This conductor takes the output current of a 1,500 W RF matching network from its tuning capacitor to the contact that feeds the plasma chamber.
- Contact: a stem 12 mm across, its end face looking down, with an M6 thread in the middle. Take this point as origin.
- Capacitor: a flat terminal face, vertical, 11 mm to the right of the origin and looking left. Its M6 thread is 35 mm below the origin, in the same vertical plane as the stem.
- Both are fixed before the strap is fitted, and neither may be strained by it. The capacitor hangs from a folded sheet bracket, whose bend is about 100 mm to the right of the terminal face.
- Both screws have lock washers 12 mm across, which need a flat seat.
- 35.4 A at 13.56 MHz; up to 3,500 V peak during ignition.
- Clean, dry air, up to 45 °C.
- 400 a year.

The two terminals face each other at a right angle and lie close together, so a single bend joins them by a short path. I laser-cut the strap from 1 mm copper and fold it to an L, 21 mm along the top and 45 mm down.

Soft copper of this thickness lets the longer leg flex, so small errors to the left or right between contact and capacitor are taken up by the strap. A round 6.6 mm hole adds 0.3 mm of play all round its screw.

In height that play would be all there is, as the longer leg is stiff lengthwise. Half a degree of error at the bracket's bend moves the capacitor's thread up or down by 100 × sin 0.5° = 0.9 mm, so a strap with a round lower hole could miss it by 0.6 mm, or strain both parts if it were forced. The lower hole is therefore an upright slot, 6.6 mm wide and 8.6 mm long, which gives 1.3 mm either way. The screw in this slot is tightened last. Even with the screw at one end, the slot's other end is 4.3 + 1.3 = 5.6 mm from its axis, so the 12 mm washer still covers it.

A thicker strap would be stiffer and carry no more, because at 13.56 MHz the current keeps within 66/√13,560,000 = 0.018 mm of the surface. For the same reason the strap is 20 mm wide and silver-plated.

The bend has a 1 mm inside radius. It begins 9 mm from the stem's axis, so the 12 mm washer, which reaches 6 mm, lies flat. The four free corners have a 5 mm radius and the edges are tumbled round, as sharp ones would start corona at 3,500 V.

CAD program (build123d, mm):

```python
"""Output strap. The brief's origin, the middle of the stem's end face, is at (48, 102, 88) here; x points right and z up."""

from itertools import pairwise
from build123d import *

CLEAR = {3: 3.4, 4: 4.5, 6: 6.6}
W = 204
H = 125
WALL_X, WALL_T = 201, 8
WALL_RF = WALL_X - WALL_T / 2
OUTPUT = (48, W / 2)
STEM_END = 37
AXIS_Z = 53
TUNE_Y = W / 2
LOAD_Y = 168
TUNE_X = 151
CAP_L = 92
STRAP_T, STRAP_W = 1, 20
UP = (0, 0, 1)
DOWN = (0, 0, -1)
LEFT = (-1, 0, 0)
RIGHT = (1, 0, 0)
BACK = (0, 1, 0)
UNDER = (Align.CENTER, Align.CENTER, Align.MAX)


def seats(way, points):
    """Places whose z axis points out of the work."""
    return [Plane(p, x_dir=BACK if way[0] else RIGHT, z_dir=way).location for p in points]


TERMINAL_SEATS = (seats(DOWN, [(*OUTPUT, H - STEM_END - STRAP_T)])
                  + seats(LEFT, [(x - CAP_L - STRAP_T, y, AXIS_Z) for x, y in ((TUNE_X, TUNE_Y), (WALL_RF, LOAD_Y))]))


def holes(places, d, depth):
    with Locations(*places):
        Cylinder(d / 2, depth, align=UNDER, mode=Mode.SUBTRACT)


def folded(plane, middle_line, t, width):
    """A strip of sheet with square bends."""
    points = [Vector(p) for p in middle_line]
    sides = [(b - a).normalized().cross(Vector(UP)) for a, b in pairwise(points)]
    shifts = [sides[0], *(a + b for a, b in pairwise(sides)), sides[-1]]
    with BuildSketch(plane) as section:
        right, left = ([p + shift * skin for p, shift in zip(points, shifts)] for skin in (t / 2, -t / 2))
        Polygon(*right, *left[::-1], align=None)
        for k, (a, b) in enumerate(pairwise(sides), 1):
            for corner, outside in ((right[k], a.cross(b).Z), (left[k], b.cross(a).Z)):
                fillet(section.vertices().sort_by_distance(corner)[0], 2 * t if outside > 0 else t)
    extrude(section.sketch, amount=width, dir=plane.z_dir)


x, z, width = TUNE_X - CAP_L - STRAP_T / 2, H - STEM_END - STRAP_T / 2, STRAP_W
with BuildPart() as p:
    folded(Plane.XZ.offset(-TUNE_Y - width / 2), [(OUTPUT[0] - width / 2, z), (x, z), (x, AXIS_Z - width / 2)], STRAP_T, width)
    across = p.edges().filter_by(lambda e: abs(e.length - STRAP_T) < 0.01)
    fillet(across.group_by(Axis.Z)[0] + across.group_by(Axis.X)[0], 5)
    holes(TERMINAL_SEATS[:1], CLEAR[6], STRAP_T)
    with BuildSketch(Plane(TERMINAL_SEATS[1])):  # this upright slot takes up errors in height; its screw is tightened last
        SlotCenterToCenter(2, CLEAR[6], rotation=90)
    extrude(amount=-STRAP_T, mode=Mode.SUBTRACT)

result = p.part
```
